A slag drawer under a cutting table hangs by its two side rims. Each rim needs guiding from below and from above; this part does one of those jobs, at either side.

Requirements, measured from the drawer's centreline:
- Steel trough wall at 142 mm, to which the part is fixed.
- Drawer side at 125 mm. Its rim is 2 mm thick and reaches out to 140.5 mm.
- The drawer is 1,000 mm long and is drawn out 700 mm, when 296 mm of rim is still guided.
- Drawer and slag weigh 20 kg together. The slag, 12 kg of it, falls into the drawer's front half. Drawn out, their common centre lies 400 mm in front of the guides.
- Extraction air passes over the drawer; hot slag and grit fall near.
- It must slide with grit on the rim.
- 400 a year.

Drawn out, the drawer wants to tip: 200 N × 400 / 296 puts 270 N on the upper guides and 470 N on the lower ones, so 235 N on one part.

A plain steel angle does it, sawn to 1,000 mm: one leg welded to the trough, the other under or over the rim. The same piece turned over serves all four places. I choose 15 × 15 × 3 mm. The leg ends 127 mm from the centreline, 2 mm clear of the drawer's side, and overlaps the rim by 13.5 mm.

With the load right at the leg's tip and spread over 20 mm, bending is 235 × 12 / 30 = 94 MPa, which S235 carries easily. An angle this small also takes little from the air's path. Rollers would run lighter, but grit would jam them.

The model, in OpenSCAD:

```openscad
// Drawer runner. The outer corner of its legs lies on the z axis, which runs along the drawer; z = 0 is at mid-length.
// x points from the trough's wall to the drawer's centreline, and y away from the rim.

$fn = 96;

SHEET = 3;
DRAWER_L = 1000;
RUNNER = 15;

module angle() {
    translate([0, 0, -DRAWER_L / 2])
        linear_extrude(DRAWER_L)
            polygon([
                [0, 0], [RUNNER, 0], [RUNNER, SHEET],
                [SHEET, SHEET], [SHEET, RUNNER], [0, RUNNER]
            ]);
}

angle();
```
